- Covers the air intake on the front of a mains-powered controller, keeps fingers out and holds the dust filter.
- Datum: the intake's centre, on the panel's flat outer face.
- Intake: 80 mm across, with spokes level with the panel that back the filter.
- Filter: foam 86.5 mm square and 4 mm thick, corners cut off at 11 mm. Its rim must be squeezed to 3 mm so that no air passes round it.
- Four M3 countersunk screws, on an 82.5 mm square, go into threaded posts in the panel.
- A switch begins 51 mm below the centre.
- No opening wider than 6 mm. The material must not feed a flame.
- Taken off from the front to wash the filter; wiped with isopropanol, 10 to 40 °C.
- 500 a year.

The part needs a pocket, a grille and four screw seats, and moulding gives all three in one shot. ABS V0 meets the flame demand. With no undercuts, a plain two-plate mould is enough for 500 a year.

The guard is 91 mm square and 5 mm deep: a 3 mm pocket, which squeezes the 4 mm foam as asked, behind a 2 mm face. The side walls are 2 mm too. The pocket is 87 mm wide, so the foam drops in with 0.25 mm at each side. Square bosses in its corners carry the countersunk screws, where the foam is cut away.

The grille has four quarters between diagonal spokes 2.4 mm wide. Each quarter has five curved ribs, 2 mm wide at 6.4 mm pitch, so the slots are about 4.4 mm wide against the 6 mm limit. Pocket walls have 1° of draft and slots 2°, so the core pulls out cleanly.

The part in CadQuery (millimetres):

```python
"""Fan guard."""

import math

import cadquery as cq

M3_CLEAR = 3.4
FAN_PITCH = 82.5
GUARD_SIZE, GUARD_WALL, POCKET_DEPTH = 91, 2, 3
GUARD_T = GUARD_WALL + POCKET_DEPTH
RIB_FIRST, RIB_PITCH, RIB_W, RIB_CENTRE, RIBS, SPOKE_W, HUB_D = 9, 6.4, 2, 28, 5, 2.4, 8


def pocket_outline(z):
    inset = z * math.tan(math.radians(1))
    side = GUARD_SIZE / 2 - GUARD_WALL - inset
    boss = side - 11.5 / 2  # screw bosses
    r_out, r_in = 2.5 - inset, 2.5 + inset
    # start and end of the three arcs around one boss
    corner = [
        (side, boss - r_out), (side - r_out, boss),
        (boss + r_in, boss), (boss, boss + r_in),
        (boss, side - r_out), (boss - r_out, side),
    ]
    outline = cq.Workplane("XY", origin=(0, 0, z)).moveTo(side, r_out - boss)
    for _ in range(4):
        for start, end in zip(corner[::2], corner[1::2]):
            outline = outline.lineTo(*start).tangentArcPoint(end, relative=False)
        corner = [(-y, x) for x, y in corner]
    return outline.close().val()


def filter_pocket():
    body = cq.Solid.makeLoft([pocket_outline(0), pocket_outline(POCKET_DEPTH)], True)
    return cq.Workplane(obj=body).faces(">Z").edges().fillet(0.5)


def slot_inset(z):
    return (z - POCKET_DEPTH) * math.tan(math.radians(2))


def quarter_outline(z):
    """Sector between two diagonal spokes, with its outer corners rounded."""
    inset = slot_inset(z)
    outer = RIB_CENTRE + RIB_FIRST + RIBS * RIB_PITCH - RIB_W / 2
    # centre of the corner round
    rise = math.sqrt(2) * (SPOKE_W / 2 + 3)
    h = rise + RIB_CENTRE
    cx = math.sqrt((outer - 3) ** 2 / 2 - h**2 / 4) - h / 2
    cy = cx + rise
    r = 3 - inset
    angle = math.atan2(cy + RIB_CENTRE, cx)
    px, py = cx + r / math.sqrt(2), cy - r / math.sqrt(2)
    qx, qy = cx + r * math.cos(angle), cy + r * math.sin(angle)
    return (
        cq.Workplane("XY", origin=(0, 0, z))
        .moveTo(0, math.sqrt(2) * (SPOKE_W / 2 + inset))
        .lineTo(px, py)
        .tangentArcPoint((qx, qy), relative=False)
        .tangentArcPoint((-qx, qy), relative=False)
        .tangentArcPoint((-px, py), relative=False)
        .close()
        .val()
    )


def guard_slots():
    # the slots run 1 mm into the pocket and 1 mm out of the top
    low, high = POCKET_DEPTH - 1, GUARD_T + 1
    a, b = slot_inset(low), slot_inset(high)

    ribs = cq.Workplane("XZ", origin=(0, -RIB_CENTRE, 0))
    for k in range(RIBS):
        rib = RIB_CENTRE + RIB_FIRST + k * RIB_PITCH
        ribs = ribs.polyline([
            (rib - RIB_W / 2 - a, low),
            (rib + RIB_W / 2 + a, low),
            (rib + RIB_W / 2 + b, high),
            (rib - RIB_W / 2 - b, high),
        ]).close()
    ribs = ribs.revolve(360, (0, 0), (0, 1))

    hub = (
        cq.Workplane("XZ")
        .polyline([(0, low), (HUB_D / 2 + a, low), (HUB_D / 2 + b, high), (0, high)])
        .close()
        .revolve(360, (0, 0), (0, 1))
    )

    quarter = cq.Solid.makeLoft([quarter_outline(low), quarter_outline(high)], True)
    return cq.Workplane(obj=quarter).cut(ribs).cut(hub)


pocket, slots = filter_pocket(), guard_slots()
guard = (
    cq.Workplane("XY")
    .placeSketch(cq.Sketch().rect(GUARD_SIZE, GUARD_SIZE).vertices().fillet(4))
    .extrude(GUARD_T, taper=1)
    .faces(">Z")
    .edges()
    .fillet(0.6)
    .cut(pocket)
)
for k in range(4):
    guard = guard.cut(slots.rotate((0, 0, 0), (0, 0, 1), 90 * k))

guard = (
    guard.faces(">Z")
    .workplane(origin=(0, 0, GUARD_T))
    .rarray(FAN_PITCH, FAN_PITCH, 2, 2)
    .cskHole(M3_CLEAR, 6.72, 90)  # ISO 10642 M3
)

result = guard
```
